Lower housing at the tip of a drone's arm: it joins the motor to the arm and holds the motor's controller. Datum: where tube axis and motor axis cross; x outward, z up.
- Tube: 22 mm outside, 20 inside, ends at x = -26, with a 3 mm hole underneath at x = -39 that must set the motor upright.
- Motor: face at z = -20, 67 mm across, 18 mm spigot, four M3 threads on a 30 mm circle. Its shaft screw reaches z = -17. Leads rise at x = -21 and need 9 mm.
- Controller: 48 × 35 mm board centred at x = 10.5, underside at z = -12, M2 screws at (1, 14) and (29.5, -12). Its hot transistors lie above the motor axis, on 2.5 mm heat pads.
- A cover closes it at z = 0, with M2.5 screws at (-42, ±15.2) and (-4, ±25.4). A 14 mm wide lamp window faces outward, from z = -12.
- 45 N lift, 1.4 N m torque, rain, knocks. 40,000 a year.

The part has to carry thrust and lead heat away, so it is metal; its many bosses and pockets make it a die casting in A380, parted on the tube's axis.

A half clamp 26 mm long holds the tube, with bonding. The thrust's moment at its inner end is only 45 N × 52 mm = 2.3 N m. A cast peg enters the tube's 3 mm hole, so the motor cannot be bonded on at a wrong angle.

The floor under the controller is 2.5 mm thick and the side walls start at 1.8 mm. Over the motor axis it rises as a 23 mm dome to z = -14.5. The dome clears the shaft screw below, and its top meets the heat pads, which gives the transistors a short way into the casting.

The motor's screws go in from inside, around the dome. A tapered post outside stands 2 mm clear of the motor and takes knocks from outside. Only the 18 mm pilot is milled; the rest is drilled and tapped in a jig.

The model, in CadQuery:

```python
"""Motor mount."""

import math
import cadquery as cq

CAST = 1.8  # die-cast walls
TUBE_D, TUBE_BORE = 22, 20
PEG_X = -39
PEG_D = 3
POD = [(-29, -14), (-14, -23), (24, -23), (42, -19.5), (42, 19.5), (24, 23), (-14, 23), (-29, 14)]
POD_R = 7
POD_BOTTOM = -20
POD_FLOOR = -17.5
NECK_X, NECK_D, TUBE_END = -52, 26.5, -26
POD_EARS = [(x, s * y) for x, y in ((-42, 15.2), (-4, 25.4)) for s in (1, -1)]
EAR_LOW = 6
LENS_W, LENS_Z, LENS_X = 14, (-12, 11), 37.8
ESC_AT = (10.5, 0, -12)
ESC_HOLES = [(-9.5, 14), (19, -12)]  # on the board
HEAT_PAD, DOME_D, PILOT_L, PILOT_DEPTH = (7, 19, 2.5), 23, 2, 3.7  # a pad under each of the controller's two rows of transistors leads its heat into a dome over the motor
DOME_TOP = ESC_AT[2] - HEAT_PAD[2]
LEAD_X = -21
LEAD_HOLE = 9
MOTOR_PILOT = 18
MOTOR_PCD = 30
MOTOR_SCREWS = [(sx * MOTOR_PCD / 8 ** 0.5, sy * MOTOR_PCD / 8 ** 0.5) for sx in (1, -1) for sy in (1, -1)]
BELL_FLOOR = -44


def tan(degrees):
    return math.tan(math.radians(degrees))


def oblong(x0, x1, y0, y1):
    return [(x0, y0), (x1, y0), (x1, y1), (x0, y1)]


def inset(points, by):
    """An anticlockwise outline moved inward."""
    lines = []
    for a, b in zip(points, points[1:] + points[:1]):
        n = cq.Vector(a[1] - b[1], b[0] - a[0], 0).normalized()
        lines.append((n.x, n.y, n.x * a[0] + n.y * a[1] + by))
    return [((c * e - b * f) / (a * e - b * d), (a * f - c * d) / (a * e - b * d)) for (a, b, c), (d, e, f) in zip(lines[-1:] + lines, lines)]


def outline(points, radius, z):
    """A polygon with round corners at height z."""
    wire = cq.Wire.makePolygon([cq.Vector(x, y, z) for x, y in points], close=True)
    return wire.fillet2D(radius, wire.Vertices()) if radius else wire


def drafted(points, radius, rows):
    """A drafted body through rows of (height, inset)."""
    return cq.Solid.makeLoft([outline(inset(points, d), radius and max(radius - d, 1.5), z) for z, d in rows], True)


def posts(places, z0, z1, d, draft=0):
    """Bosses or holes along z, d across at z0."""
    length = abs(z1 - z0)
    origin, way = cq.Vector(0, 0, 0), cq.Vector(0, 0, 1 if z1 > z0 else -1)
    if draft:
        post = cq.Solid.makeCone(d / 2, d / 2 - length * tan(draft), length, origin, way)
    else:
        post = cq.Solid.makeCylinder(d / 2, length, origin, way)
    return cq.Workplane("XY", origin=(0, 0, z0)).pushPoints(places).eachpoint(lambda loc: post.moved(loc))


machined = True

bosses = [(ESC_AT[0] + x, y) for x, y in ESC_HOLES]

# lower half of the clamp round the tube
neck = (
    cq.Workplane("YZ", origin=(NECK_X, 0, 0))
    .moveTo(-NECK_D / 2, 0)
    .threePointArc((0, -NECK_D / 2), (NECK_D / 2, 0))
    .close()
    .extrude(TUBE_END - NECK_X)
)
tube_seat = cq.Workplane("YZ", origin=(NECK_X - 1, 0, 0)).circle((TUBE_D + 0.06) / 2).extrude(TUBE_END - NECK_X + 2)

# guard beside the motor
guard = cq.Solid.makeLoft(
    [
        outline(oblong(35.6, 40.4, -13, 13), 2, POD_BOTTOM),
        outline(oblong(36.4, 39.4, -10, 10), 1.2, BELL_FLOOR - 2),
    ],
    True,
)
lens_notch = drafted(
    oblong(LENS_X + 0.5, 46, -LENS_W / 2 - 0.4, LENS_W / 2 + 0.4), 0, [(0, 0), (LENS_Z[0], abs(LENS_Z[0]) * tan(1.5))]
)

mount = (
    cq.Workplane(obj=drafted(POD, POD_R, [(0, 0), (POD_BOTTOM, 1.2)]))
    .union(neck)
    .union(posts(POD_EARS, 0, -EAR_LOW, 7, 3))
    .union(guard)
    .cut(drafted(POD, POD_R, [(0, CAST), (POD_FLOOR, CAST + 1)]))
    .union(posts(bosses, ESC_AT[2], POD_FLOOR - 0.5, 4.6, -3))
    .union(posts([(0, 0)], DOME_TOP, POD_FLOOR - 0.5, DOME_D, -4))
    .cut(tube_seat)
    .cut(posts([(0, 0)], POD_BOTTOM, POD_BOTTOM + PILOT_DEPTH, MOTOR_PILOT - 0.6, 3))
    .union(posts([(PEG_X, 0)], -TUBE_D / 2 - 0.5, 0.8 - TUBE_BORE / 2, PEG_D, 2))
    .cut(lens_notch)
    .cut(posts([(LEAD_X, 0)], POD_BOTTOM, POD_FLOOR, LEAD_HOLE, -5))
)
if machined:
    mount = (
        mount.cut(posts([(0, 0)], POD_BOTTOM, POD_BOTTOM + PILOT_L, MOTOR_PILOT))
        .cut(posts(MOTOR_SCREWS, POD_BOTTOM, POD_FLOOR, 3.4))
        .cut(posts(POD_EARS, 0, -EAR_LOW - 1, 2.5))
        .cut(posts(bosses, ESC_AT[2], ESC_AT[2] - 6.2, 2))
    )

result = mount
```
